A 150 W xenon lamp stands upright on its lower electrode, which must be held and supplied with current by one connector. The lamp's upper end stays free to grow with heat.

- The electrode's end is a plain cylinder, 12 mm across and 25 mm long. The lamp weighs 45 g.
- The service engineer pushes the lamp in from above by hand, down a narrow shaft, and can't reach the connector. About 10 N should seat it.
- The connector stands on a ceramic plate, 8 mm thick, with an 8.4 mm hole on the lamp's axis. The lamp's end face rests 6 mm above the plate.
- The supply lead arrives below the plate with an M4 ring terminal.
- It carries 7.5 A continuously, and ignition pulses of up to 30 kV.
- A ceramic sleeve of 34 mm bore surrounds it, and cooling air rises between them.
- It sits beside the burning lamp and must keep its grip when hot.
- We need 1,000 a year.

The lamp has to go in blind and then stay gripped, so I use a socket with four sprung jaws and no screw.

A cone opens the mouth to 15.4 mm, so the 12 mm end finds its way in from 1.7 mm off centre. Behind it a short land of 11.9 mm grips with 0.1 mm of interference. Below that the bore is 12.06 mm and 15 mm deep, which keeps the lamp upright, and its flat floor sets the lamp's height.

Two crossed slots, 3 mm wide and 15 mm deep, part the jaws. Outside they are turned down to 13.6 mm, leaving walls of about 0.8 mm that can flex.

An M8 stud passes through the ceramic and stands out 6 mm below it. It takes a thin nut, 4 mm high, as a full one would cover the stud's end and keep the ring terminal off it. An M4 thread in its end holds the ring terminal. At 16 mm across, the body leaves 9 mm all round for air.

Beryllium copper conducts well and keeps its spring when warm. Nickel plating protects the contact from oxidation. The part is turned, then slotted.

CAD program (CadQuery, mm):

```python
"""Lamp clamp. Four sprung jaws, drawn free, behind a cone: the lamp pushes in from above, until its end face rests at z = 0, 6 mm above the ceramic plate."""

import cadquery as cq

FERRULE_D = 12
CLAMP_D, CLAMP_H, CLAMP_BASE, CLAMP_STUD, JAW_D, JAW_L, JAW_BORE, JAW_SLOT = 16, 20, 6, 14, 13.6, 15, 11.9, 3
PITCH = {2: 0.4, 2.5: 0.45, 3: 0.5, 4: 0.7, 5: 0.8, 8: 1.25}


def tapped(body, d, depth):
    """Blind threads up from the lowest face, drilled three pitches deeper."""
    body = body.faces("<Z").workplane(origin=(0, 0, 0)).hole(d, depth)
    return body.faces("<Z").workplane(origin=(0, 0, 0)).hole(d - PITCH[d], depth + 3 * PITCH[d])


def turned(profile):
    """A body of revolution about z from (radius, z)."""
    return cq.Workplane("XZ").polyline(profile).close().revolve(360, (0, 0, 0), (0, 1, 0))


SOCKET = [(CLAMP_D / 2 - 0.3, CLAMP_H), (JAW_BORE / 2, CLAMP_H - 2.5), (JAW_BORE / 2, CLAMP_H - 4), (FERRULE_D / 2 + 0.03, CLAMP_H - 5), (FERRULE_D / 2 + 0.03, 0)]

r, foot = CLAMP_D / 2, -CLAMP_BASE - CLAMP_STUD
clamp = turned([(0, foot), (3.4, foot), (4, foot + 0.6), (4, -CLAMP_BASE), (r, -CLAMP_BASE), (r, CLAMP_H), *SOCKET, (0, 0)])
clamp = clamp.cut(turned([(JAW_D / 2, CLAMP_H - JAW_L), (r, CLAMP_H - JAW_L), (r, CLAMP_H - 3), (JAW_D / 2, CLAMP_H - 3)]))
for size in ((CLAMP_D, JAW_SLOT), (JAW_SLOT, CLAMP_D)):
    clamp = clamp.cut(cq.Workplane("XY").workplane(offset=CLAMP_H - JAW_L).rect(*size).extrude(JAW_L))

result = tapped(clamp, 4, 8)
```
